Please design the sheet that keeps plus from minus inside a laminated busbar. Copper plates lie on both faces, with 650 V between them, a 2.5 kV test, and heat-cured adhesive. Two identical sheets may be stacked, 0.5 mm in all; 4,000 a year would then be needed.

Datum: x from the centreline, y rearward, mm.
- Copper reaches x ±176, y −108 and 216. Between x ±86 it ends at y 166, except for tabs within x ±65 that must be bare from y 176.
- Copper leaves two areas of 76 × 60 free at (±124, −13). A lug tab enters the right one and must be reachable.
- Capacitor axes: x ±44.5, ±133.5; y 81 rear, −81 front inner, −95 front outer. Bushes of 14 mm pass 15.85 left and right of each. Each needs an air path from its axis to a vent 22 behind.
- Insulators of 17.4 mm pass at (±60, −26), (±130, 145). Keep an 18 mm hole open at (0, 151).

Creepage round an edge: 9.5 mm; 6.3 at the windows.

One pinhole in a single sheet would short the bus. I therefore use two plies of 0.25 mm polyester film: flaws seldom line up, and at 2.5 kV the pair sees 5 kV/mm.

The ply is cut flat on a steel-rule die, so every hole is 3 mm or wider and the outer corners are rounded to 4 mm.

Creepage sets the outline. The film laps the copper by 10 mm at the sides, the front and the tab notch, which is 152 wide and starts at y 176. In the two windows, 60 × 44, it laps by 8 mm; a path round that edge between copper on both faces is 16 mm, or 8 at the bare lug tab. At the rear the film runs on to y 250.

Bush holes are 14.6, with 0.3 mm of play all round. The insulators get 18 mm holes, also with 0.3 mm. Under each capacitor a slot 3 wide and 25 long joins axis and vent. It stays that narrow to leave film between the poles beside it.

The model, in OpenSCAD:

```openscad
// Inner film.

$fn = 96;

PLUG_Y = 22;
POST_PITCH = 31.7;
POST_X = POST_PITCH / 2;  // plus lies toward +x
CAN_PITCH = 89;
ROW_Y = 81;
OUTER_SHIFT = 14;
COLUMNS = [for (i = [0:3]) (i - 1.5) * CAN_PITCH];
FRONT_CANS = [for (x = COLUMNS) [x, -ROW_Y - (abs(x) > CAN_PITCH ? OUTER_SHIFT : 0)]];
REAR_CANS = [for (x = COLUMNS) [x, ROW_Y]];
CANS = concat(FRONT_CANS, REAR_CANS);
TERMINALS = [for (can = CANS, side = [-1, 1]) can + [side * POST_X, 0]];
BUS_W = 372;
BUS_FRONT = -118;
BUS_REAR = 250;
FILM_R = 4;
FILM_T = 0.25;
WINDOW_X = 124;
WINDOW_Y = -13;
WINDOW_H = 44;
WINDOW_W = 60;
WINDOWS = [[-WINDOW_X, WINDOW_Y], [WINDOW_X, WINDOW_Y]];
NOTCH_W = 152;
NOTCH_Y = 176;  // the films end where the tabs leave
AIR_W = 3;
PINCH_FILM_D = 18;
OPEN_HOLE = [0, 151];
FIXINGS = [for (p = [[60, -26], [130, 145]], side = [-1, 1]) [side * p[0], p[1]]];
BUSH_D = 14;
PLAY = 0.3;
BUSH_HOLE_D = BUSH_D + 2 * PLAY;
EPS = 0.01;

// Rounds every corner, outer and inner, to radius r.
module fillet_corners(r) {
    offset(r = r) offset(delta = -r)
        offset(r = -r) offset(delta = r)
            children();
}

// Slot along y, from the origin to length between its end centres.
module slot(length, width) {
    hull()
        for (y = [0, length])
            translate([0, y]) circle(d = width);
}

module film_outline() {
    difference() {
        fillet_corners(FILM_R)
            difference() {
                translate([-BUS_W / 2, BUS_FRONT])
                    square([BUS_W, BUS_REAR - BUS_FRONT]);
                translate([-NOTCH_W / 2, NOTCH_Y])
                    square([NOTCH_W, BUS_REAR - NOTCH_Y + EPS]);
                for (at = WINDOWS)
                    translate(at) square([WINDOW_W, WINDOW_H], center = true);
            }
        for (at = TERMINALS)
            translate(at) circle(d = BUSH_HOLE_D);
        for (at = CANS)
            translate(at) slot(PLUG_Y, AIR_W);
        for (at = concat(FIXINGS, [OPEN_HOLE]))
            translate(at) circle(d = PINCH_FILM_D);
    }
}

linear_extrude(height = FILM_T) film_outline();
```
